Ninety-two of these pieces, stacked 46 mm long in two equal packs, form the core of a servo motor's rotor and lead the flux from magnet to magnet; 184,000 are needed a year. Each fits a 16.04 mm shaft with a keyway 3 mm wide whose floor lies 7.1 mm from the axis, and carries eight glued magnets that span 40° each, from 12.03 to 14.9 mm radius. The magnets of one pack must stand 7.5° round from those of the other to smooth the torque, which peaks at 3.82 N m at 3,000 rpm.

The stack's length and count fix the sheet at 0.5 mm, and the number calls for stamping. A compound die cuts bore and rim in one stroke, so they run true to each other. M400-50A is an electrical steel made in that thickness.

The rim is 24 mm across, which leaves almost 4 mm of iron behind the magnets. With 0.8 T over a 10.4 mm pole, half the flux goes each way: 0.8 × 5.2 / 3.96, about 1.05 T, well below saturation.

Eight ribs, 0.8 mm wide and 0.7 mm high, space the magnets in their 5° gaps. They are set 3.75° off the symmetrical position to the tab. Turn one pack over on the same keyway, and its magnets stand 7.5° from the other's, so one die serves both packs. The tab is 2.9 mm wide and stays 0.2 mm clear of the keyway's floor; the bore leaves 0.02 mm all round for glue.

The part in FreeCAD (millimetres):

```python
"""Rotor lamination."""

import math
import FreeCAD as App
import Part
from FreeCAD import Vector

SHEET_T = 0.5
SLOTS = 12
POLES, CORE_D, CORE_BORE, CORE_FIT, RIB_W, RIB_H = 8, 24, 16, 0.04, 0.8, 0.7
SKEW = 180 / math.lcm(SLOTS, POLES)
TAB_W = 2.9
TAB_H = 0.7

Z = Vector(0, 0, 1)


def rounded_plate(x, length, width, radius):
    """Plate centred on (x, 0) with rounded corners."""
    plate = Part.makeBox(length, width, SHEET_T, Vector(x - length / 2, -width / 2, 0))
    corners = [e for e in plate.Edges if e.BoundBox.ZLength > SHEET_T / 2]
    return plate.makeFillet(radius, corners)


# ribs that space the magnets
rib = rounded_plate(CORE_D / 2, 2 * RIB_H, RIB_W, 0.3)
ribs = [rib.rotated(Vector(), Z, i * 360 / POLES) for i in range(POLES)]
sheet = Part.makeCylinder(CORE_D / 2, SHEET_T).multiFuse(ribs).removeSplitter()
sheet.rotate(Vector(), Z, 180 / POLES + SKEW / 2)

sheet = sheet.cut(Part.makeCylinder(CORE_BORE / 2 + CORE_FIT, SHEET_T))

# tab for the shaft's keyway
tab = rounded_plate(CORE_BORE / 2, 2 * TAB_H, TAB_W, 0.3)
sheet = sheet.fuse(tab).removeSplitter()

result = sheet
Part.show(result)
```
